- Base of a 24 V, 150 W radiant heater: it keeps the live terminals apart from the metal around them and holds the coil's former upright. The coil glows at about 870 °C.
- Datum: centre of the steel bridge's top face, on which the part lies; z up.
- Bridge: 44 mm wide in y, with 14 mm holes under both terminals and on the axis. M3 screws at (14, 11) and (−14, −11).
- Terminals: 4 mm studs at (−20.5, 10) and (20.5, −10), with a 7 mm collar above and a nut below.
- Reflector: underside at z 6, with 9 mm holes at x ±26.5, 10 mm holes round the terminals and a 10 mm drain on the axis.
- Former: a plate 53 long in x, 3 thick and 22 high, lower edge at z 12.5.
- Spills must drain through. Yearly need: 200.

Close to a coil at 870 °C no plastic survives, and the part must insulate, so it is steatite, pressed and fired. Pressing works along one axis: every hole and slot therefore runs in z, and fits are loose to allow for firing shrinkage.

The plate is 64 × 40 × 6 mm, with 0.5 mm chamfers against chipping. Two 8 mm pillars rise through the reflector's holes. Each has a slot 3.3 mm wide and 8 mm deep, open at the top, whose floor is at z 12.5. The former drops in, is held upright, and has 0.5 mm of end play at each side, so it can expand without cracking the pillars.

The terminal holes are 4.5 mm for the 4 mm studs. A 12 mm hole in the middle is wider than the reflector's drain, so liquid falls through instead of pooling.

The model, in FreeCAD:

```python
"""Insulator."""

import FreeCAD as App
import Part
from FreeCAD import Vector

INSULATOR = (64, 40)
INSULATOR_T = 6
DRAIN_D = 12
COIL_R = 10
COIL_PITCH = 2
COIL_TURNS = 20.5
COIL_L = COIL_TURNS * COIL_PITCH
COIL_Z = 17.5
FORMER = (53, 3, 22)
PILLAR_D = 8
TERMINALS, PILLARS = [(-s * COIL_L / 2, s * COIL_R) for s in (1, -1)], [(s * FORMER[0] / 2, 0) for s in (1, -1)]
HEATER_SCREWS = [(14, 11), (-14, -11)]


def rod(d, start, end, x=0, y=0):
    return Part.makeCylinder(d / 2, end - start, Vector(x, y, start))


def block(x, y, start, end):
    return Part.makeBox(x, y, end - start, Vector(-x / 2, -y / 2, start))


rest = INSULATOR_T + COIL_Z - FORMER[2] / 2

insulator = block(*INSULATOR, 0, INSULATOR_T)
corners = [e for e in insulator.Edges if e.BoundBox.ZLength > INSULATOR_T / 2]
insulator = insulator.makeFillet(8, corners)
rims = [e for e in insulator.Edges if e.BoundBox.ZLength < INSULATOR_T / 2]
insulator = insulator.makeChamfer(0.5, rims)

pillars = [rod(PILLAR_D, 0, rest + 8, x, y) for x, y in PILLARS]
insulator = insulator.multiFuse(pillars).removeSplitter()
insulator = insulator.cut(block(FORMER[0] + 1, FORMER[1] + 0.3, rest, rest + 8))

holes = [rod(DRAIN_D, -1, INSULATOR_T + 1)]
holes += [rod(4.5, -1, INSULATOR_T + 1, x, y) for x, y in TERMINALS]
holes += [rod(3.6, -1, INSULATOR_T + 1, x, y) for x, y in HEATER_SCREWS]
insulator = insulator.cut(holes)

result = insulator
Part.show(result)
```
